Design the landing spring for one half of a ridden multirotor. It carries two feet, one ahead of the hub and one behind.

Measure y from the hub's centre and z from the floor.
- The hub's underside is at z = 205. Two M6 bolts lie across the craft at y = ±77.5, z = 184.7.
- The feet bear on the floor at y = ±350. Round shells will cover the legs, and need the spring's centreline 15.5 above the floor there.
- Propeller blades sweep from y = 205 outward on both sides, with their lowest edges about 100 above the floor.
- 2.4 kN upward on each foot must leave no set. Beyond that, it should bend rather than snap.
- The moment between the feet must not pass through the hub, which is plastic.
- Wet use; four a year.

If the hub may not carry the moment, the spring has to run under it in one piece from foot to foot. I mill it from 12 mm 7075-T6 plate, as a flat outline with two 6.6 mm holes. Bare, this alloy corrodes in the wet, so it is anodised after milling.

The middle is level and 30 mm deep. A knee of 80 mm radius leads into a straight that dives at 56°, then an arc of 265 mm radius passes the foot and rises 18° beyond it. That keeps the legs low under the blades.

The depth follows the moment: 30 mm at the knee, 18 halfway along the arc and 8 at the tip. At the bolt holes 2,400 N x 272.5 mm gives 367 MPa; halfway along the arc it is 320 MPa. So most of the length works as a spring, and a harder landing spreads its bend. The knee's curve raises the stress on its inner edge to about 420 MPa. The alloy typically yields at about 500 MPa, but plate is guaranteed only to about 460 MPa. In 10 mm plate that edge would reach about 500 MPa, some 40 MPa over, and could take a set; 12 mm leaves some 40 MPa in hand. I ask the hub's designer for slots 12.2 mm wide, and the shells' designer for 12.4 mm. A loaded trial still comes first.

The model, in FreeCAD:

```python
"""Leg bow. Landing spring. It springs back from 2.4 kN on each foot.

The solid's x is the brief's y, its y is the brief's z less 210, and its z runs across the craft from the middle of the plate.
The constants' names and comments keep the brief's directions.
"""

import math
import FreeCAD as App
import Part
from FreeCAD import Vector

ARM_Z = 210  # the level underside of all arms
HUB_ROWS = [  # y, inner x, outer x, bottom, top, corner radius; z from the arms' underside
    (0, -38, 60, -5, 65, 24), (38, -38, 53, -5, 65, 25), (74, -33, 37, -4, 61, 28), (104, -28, 28, -1.5, 54.5, 27.5)]
LEG_BEND = 265
LEG_DIVE = 56
LEG_STRAIGHT = 58
LEG_FOOT_Y, LEG_FOOT_Z = 350, 15.5  # lowest point of the centre line
BOW_T = 12  # keeps the knee's inner edge below the plate's guaranteed yield
BOW_DEPTHS = (30, 18, 8)
BOW_KNEE = 80
BOW_RISE = 18
BOW_BOLT_AT = 21
BOW_HOLE = 6.6


def sin(angle):
    return math.sin(math.radians(angle))


def cos(angle):
    return math.cos(math.radians(angle))


LEG_MOUTH_Y = LEG_FOOT_Y - LEG_BEND * sin(LEG_DIVE) - LEG_STRAIGHT * cos(LEG_DIVE)
LEG_MOUTH_Z = LEG_FOOT_Z + LEG_BEND * (1 - cos(LEG_DIVE)) + LEG_STRAIGHT * sin(LEG_DIVE)
LEG_CENTRE = Vector(LEG_FOOT_Y, LEG_FOOT_Z + LEG_BEND - ARM_Z, 0)  # y, z of the middle of a leg's arc, seen from the hub
BOW_Z = HUB_ROWS[0][3] - BOW_DEPTHS[0] / 2
KNEE_CENTRE = Vector(LEG_MOUTH_Y - (BOW_Z + ARM_Z - LEG_MOUTH_Z) * cos(LEG_DIVE) / sin(LEG_DIVE) - BOW_KNEE * math.tan(math.radians(LEG_DIVE / 2)), BOW_Z - BOW_KNEE, 0)
BOW_BOLTS = [(s * (KNEE_CENTRE.x + BOW_KNEE * sin(BOW_BOLT_AT)), KNEE_CENTRE.y + BOW_KNEE * cos(BOW_BOLT_AT)) for s in (-1, 1)]


def bow_side():
    """The bow's outline, as seen from the craft's side: level, round the knee, straight, then tapering along the leg's arc."""
    knee = lambda angle, up: KNEE_CENTRE + Vector(sin(angle), cos(angle), 0) * (BOW_KNEE + up)
    arc = lambda angle, up: LEG_CENTRE - Vector(sin(angle), cos(angle), 0) * (LEG_BEND - up)
    root, middle, tip = (depth / 2 for depth in BOW_DEPTHS)
    edges = []
    for hand in (1, -1):
        hither = lambda *points: [Vector(hand * p.x, p.y, 0) for p in points]
        flank = lambda s: [
            Part.Arc(*hither(*[knee(k * LEG_DIVE / 2, s * root) for k in range(3)])).toShape(),
            Part.LineSegment(*hither(knee(LEG_DIVE, s * root), arc(LEG_DIVE, s * root))).toShape(),
            Part.Arc(*hither(arc(LEG_DIVE, s * root), arc((LEG_DIVE - BOW_RISE) / 2, s * middle), arc(-BOW_RISE, s * tip))).toShape()]
        edges.append(Part.LineSegment(*hither(Vector(-KNEE_CENTRE.x, BOW_Z + hand * root, 0), knee(0, hand * root))).toShape())
        edges += flank(hand)
        edges.append(Part.Arc(*hither(arc(-BOW_RISE, hand * tip), arc(-BOW_RISE - math.degrees(tip / LEG_BEND), 0), arc(-BOW_RISE, -hand * tip))).toShape())
        edges += reversed(flank(-hand))
    return Part.Face(Part.Wire(edges))


bow = bow_side().translated(Vector(0, 0, -BOW_T / 2)).extrude(Vector(0, 0, BOW_T))
for x, y in BOW_BOLTS:
    bow = bow.cut(Part.makeCylinder(BOW_HOLE / 2, BOW_T + 2, Vector(x, y, -BOW_T / 2 - 1)))

result = bow
Part.show(result)
```
